Two inclined braces tie the head of the mast back to the chassis. Please design the lug that joins one brace to the mast's head plate.

Take the brace's pin as datum. The head plate is a flat steel face 52.6 mm ahead of it, running from 137 mm below the pin to 188 above. The brace leaves the pin downward and to the rear, 24.5° from the vertical. It ends in a DIN 71752 clevis with a slot 20 mm wide, open 40 mm past the pin toward the brace and 26 beyond it, and a 20 mm bolt.

If the brace alone held the forward moment of load, cab and handler, it would pull 35 kN. The pull varies with every lift. Indoors, 400 a year.

The pull is steep, and that decides the outline. Followed upward from the pin, its line meets the head plate 115 mm higher. A short lug level with the pin would have the pull pass above its weld. This one runs from 30 mm below the pin to 178 above, so the line falls within the 208 mm weld and bends it little.

It is a flat S355 plate, 19.05 mm thick, laser-cut. That fills the 20 mm slot with about half a millimetre a side. The hole is 20.5 mm. The bolt bears at 35,000 / (20 × 19.05) = 92 MPa, and 20 mm of plate stays between hole and edge in the direction of pull. The nose corners have 28 mm radii, which keeps the plate 9 mm clear of the slot's floor. The upper edge slopes back to the head plate.

The model, in OpenSCAD:

```openscad
// Upper brace lug.

$fn = 96;

T19 = 19.05;
MAST_TOP = 3575;
HEAD_Y = 1765;
BRACE_FOOT = [825, 1440];
BRACE_LEAN = 24.5;
BRACE_L = 2140;
BRACE_HEAD = BRACE_FOOT + BRACE_L * [sin(BRACE_LEAN), cos(BRACE_LEAN)];

eye_r = 30;
corner_r = 28;
hole_d = 20.5;
top_w = 15;

y = BRACE_HEAD[0];
z = BRACE_HEAD[1];
top_z = MAST_TOP - 10;

// lean of the sloping edge from vertical
slope = atan2(HEAD_Y - top_w - (y - eye_r), top_z - (z + eye_r));

module outline() {
    hull() {
        // rounded corners around the brace pin
        translate([y - eye_r + corner_r, z - eye_r + corner_r])
            circle(r = corner_r);
        translate([y - eye_r + corner_r, z + eye_r - corner_r * tan(slope / 2)])
            circle(r = corner_r);

        // square corners along the mast
        polygon([
            [HEAD_Y, z - eye_r],
            [HEAD_Y, top_z],
            [HEAD_Y - top_w, top_z]
        ]);
    }
}

module lug() {
    rotate([90, 0, 90])
        linear_extrude(height = T19, center = true)
            translate(-BRACE_HEAD)
                difference() {
                    outline();
                    translate(BRACE_HEAD)
                        circle(d = hole_d);
                }
}

lug();
```
